Please design the threaded centre of a hand-turned clamp. It runs on an M10 × 1.5 stud and pulls a panelboard's interior back against its support. It is projection welded to the front of a steel disc 2.5 mm thick with an 18 mm bore, and has to centre itself there for welding. Nothing may stand out behind the disc, where the pan lies. Slots for a screwdriver start 16 mm from the disc's axis and must stay open.

Tightening torque is 10 Nm, which means about 5 kN of pull in the thread. The clamp is undone and refitted a few times in its life, indoors. Four go in each panel, 8,000 a year.

This is a nut with a collar, and 8,000 a year suits cold heading: C10C wire is formed in three blows, pierced and tapped, with little scrap.

The body is 29 mm in diameter, so it ends 1.5 mm inside the slot roots. It overlaps the 18 mm bore by 5.5 mm all round, which is the land for the weld. A flat land can't be projection welded, because nothing gathers the current. So this one has three domed projections, 4 mm across and 1 mm high, evenly spaced on a 23.5 mm circle; the last blow forms them, and the weld flattens them. A spigot of 17.8 mm centres it with 0.2 of play. The spigot is 2 mm long in a 2.5 mm disc, so it can't touch the pan. Before the weld the hub stands 1 mm off on its projections, which leaves 1 mm of spigot in the bore to centre it.

The body is 8 mm high, with a 3 mm round on its front edge for the fingers. The front has a cup 17 mm across and 3 deep. That leaves 7 mm of thread, or 0.7 of the diameter. Taking half the thread cylinder as metal, 5,000 / (π × 9 × 7 / 2) gives about 51 MPa in shear, which is acceptable for a joint tightened by hand.

The model, in CadQuery:

```python
"""Disc hub."""

import cadquery as cq

PLATE = 2.5  # thickness of the disc
STUD_D = 10
DISC_BORE = 18
HUB_D, HUB_HIGH, HUB_ROUND, HUB_CUP, HUB_CUP_DEEP = 29, 8, 3, 17, 3
HUB_SPIGOT, HUB_SPIGOT_LONG = DISC_BORE - 0.2, PLATE - 0.5
WELDS, WELD_D, WELD_HIGH, WELD_CIRCLE = 3, 4, 1, (HUB_D + DISC_BORE) / 2  # projections, as they are before the weld
WELD_ROUND = (WELD_D**2 / 4 + WELD_HIGH**2) / (2 * WELD_HIGH)  # radius of their domes

hub = (
    cq.Workplane("XY")
    .circle(HUB_D / 2)
    .extrude(HUB_HIGH)
    .faces(">Z")
    .edges()
    .fillet(HUB_ROUND)
)
spigot = cq.Workplane("XY").circle(HUB_SPIGOT / 2).extrude(-HUB_SPIGOT_LONG)
projections = (
    cq.Workplane("XY", origin=(0, 0, WELD_ROUND - WELD_HIGH))
    .polarArray(WELD_CIRCLE / 2, 0, 360, WELDS)
    .sphere(WELD_ROUND)
)

result = (
    hub.union(spigot)
    .union(projections)
    .faces(">Z")
    .workplane(origin=(0, 0, HUB_HIGH))
    .cboreHole(STUD_D, HUB_CUP, HUB_CUP_DEEP)
)
```
